This is the lower of two plates that carry a roof-washing drone's arms, legs and battery box; from its centre, x forward, in mm, six arm clamps 60 wide stand 135 out at 30°, 90° and so on, each with M4 bolts 28 either way along the arm and 25 across. M5 screws pass at (±55, ±85), (±145, 0), (165, ±30) and, for the legs, at x ±59 and ±97 with y ±112.3 and ±131.3; six M3 posts stand 76 out from 0°, grommets need 24 mm holes at (135.5, ±27) and (126, 0), and walls with 20 × 2 tabs stand across the radius, 154 out at 0° and 180° and 114 out at 60°, 120°, 240° and 300°. It stays inside the canopy's outline, (186, 0), (183, 46), (126, 140), (70, 149), (32, 181) and mirror images, takes 2.6 kN in its plane from each arm, gets wet, and is needed 200 times a year at low cost.

Everything here is a hole pattern in one plane, so a flat sheet does the job, and routing needs no tool of its own at 200 a year. Phenolic laminate doesn't rust and costs far less than carbon.

I check the thickness against the arm's pull. Across a clamp's 60 mm, less two 4.5 mm holes, 4 mm of sheet leaves 204 mm², so 2.6 kN makes 13 MPa. That is low for a laminate that breaks near 100 MPa.

Bolt holes are clearance holes: 3.4 mm for M3, 4.5 for M4 and 5.5 for M5. The wall slots are 2.2 mm wide with round ends, as the cutter leaves them; their straight part is 20.2 mm long, so the square tabs drop in. The edge follows the canopy's scallops 3 mm inside them, with rounded corners.

The model, in CadQuery:

```python
"""Bottom plate."""

import math
import cadquery as cq

ARMS = 6
FIRST_ARM = 30
ARM_Z = 555
CLEAR = {3: 3.4, 4: 4.5, 5: 5.5, 6: 6.6}
PLAN = [(186, 0), (183, 46), (126, 140), (70, 149), (32, 181)]  # a quarter of the canopy's outline at the deck
PLAN_CORNER, PLATE_T, PLATE_INSET, FRAME_GAP = 12, 4, 3, 46
BOTTOM_Z = ARM_Z - FRAME_GAP / 2 - PLATE_T
CLAMP_R = 135
CLAMP_BOLT_X = 28
CLAMP_SCREW_Y = 25
CLAMP_BOLTS = [(x, y) for x in (-CLAMP_BOLT_X, CLAMP_BOLT_X) for y in (-CLAMP_SCREW_Y, CLAMP_SCREW_Y)]
END_WALL_R, SIDE_WALL_R, WALL_T, TAB_L, TAB_PLAY = 154, 114, 2, 20, 0.2
BOX_BOLTS = [(x, y) for y in (-85, 85) for x in (-55, 55)]
SPACERS = BOX_BOLTS + [(-145, 0), (145, 0)]
FEEDS = [(135.5, y) for y in (-27, 27)]
FEED_D = 24
SERVICE_AT = (126, 0)
BOARD_HOLE_R = 76
LEG_X = 78
LEAN = 21.5
SKID_Y = 318
BOOT_D = 32
LEG_REACH = (BOTTOM_Z - BOOT_D / 2) / math.cos(math.radians(LEAN))
LEG_TOP_Y = SKID_Y - LEG_REACH * math.sin(math.radians(LEAN))
SOCKET_SCREW_X = 19
PILLAR_OUT = 5.5
PILLAR_PITCH = 19
SOCKET_HOLES = [(x, s * PILLAR_PITCH / 2 - PILLAR_OUT) for x in (-SOCKET_SCREW_X, SOCKET_SCREW_X) for s in (-1, 1)]
STAYS = [(165, y) for y in (-30, 30)]  # the bracket hangs from the bottom plate on these


def polar(r, degrees):
    return r * math.cos(math.radians(degrees)), r * math.sin(math.radians(degrees))


def ring_of(r, count, first=0):
    return [polar(r, first + 360 * k / count) for k in range(count)]


def turned_by(point, degrees):
    c, s = polar(1, degrees)
    return point[0] * c - point[1] * s, point[0] * s + point[1] * c


def both_sides(half):
    """Points on the +y side, and their mirror images back along the -y side."""
    return [*half, *[(x, -y) for x, y in reversed(half) if y]]


def plan_corners(inset):
    """The scalloped outline of canopy, gasket and plates: (x, y, radius) of each corner."""
    half = [*PLAN, *[(-x, y) for x, y in reversed(PLAN)]]
    corners, moved = [cq.Vector(*p) for p in both_sides(half)], []
    for a, b, c in zip(corners[-1:] + corners, corners, corners[1:] + corners[:1]):
        n, m = (cq.Vector(0, 0, 1).cross(v).normalized() for v in (b - a, c - b))
        corner = b + (n + m) * (inset / (1 + n.dot(m)))
        moved.append((corner.x, corner.y, PLAN_CORNER - math.copysign(1, n.cross(m).z) * inset))
    return moved


ARM_ANGLES = [FIRST_ARM + 360 / ARMS * k for k in range(ARMS)]
WALL_SPOTS = [(END_WALL_R, angle) for angle in (0, 180)] + [(SIDE_WALL_R, angle) for angle in (60, 120, 240, 300)]
FRAME_BOLTS = [turned_by((CLAMP_R + x, y), a) for a in ARM_ANGLES for x, y in CLAMP_BOLTS]
SOCKET_SCREWS = [(x + dx, s * (LEG_TOP_Y - dy)) for s in (-1, 1) for x in (-LEG_X, LEG_X) for dx, dy in SOCKET_HOLES]
BOARD_HOLES = ring_of(BOARD_HOLE_R, ARMS)


def frame_plate():
    """The plate with its frame holes and wall slots, drawn on its top face."""
    corners = plan_corners(PLATE_INSET)
    body = (
        cq.Workplane("XY", origin=(0, 0, PLATE_T))
        .polyline([(x, y) for x, y, _ in corners])
        .close()
        .extrude(-PLATE_T)
    )
    for x, y, radius in corners:
        body = body.edges(cq.selectors.NearestToPointSelector((x, y, PLATE_T / 2))).fillet(radius)
    body = body.pushPoints(FRAME_BOLTS).hole(CLEAR[4])
    body = body.pushPoints(SPACERS + SOCKET_SCREWS).hole(CLEAR[5])
    slot_w = WALL_T + TAB_PLAY
    for r, angle in WALL_SPOTS:
        body = (
            body.pushPoints([polar(r, angle)])
            .slot2D(TAB_L + TAB_PLAY + slot_w, slot_w, angle + 90)
            .cutBlind(-PLATE_T)
        )
    return body


result = (
    frame_plate()
    .pushPoints(STAYS)
    .hole(CLEAR[5])
    .pushPoints(BOARD_HOLES)
    .hole(CLEAR[3])
    .pushPoints([*FEEDS, SERVICE_AT])
    .hole(FEED_D)
)
```
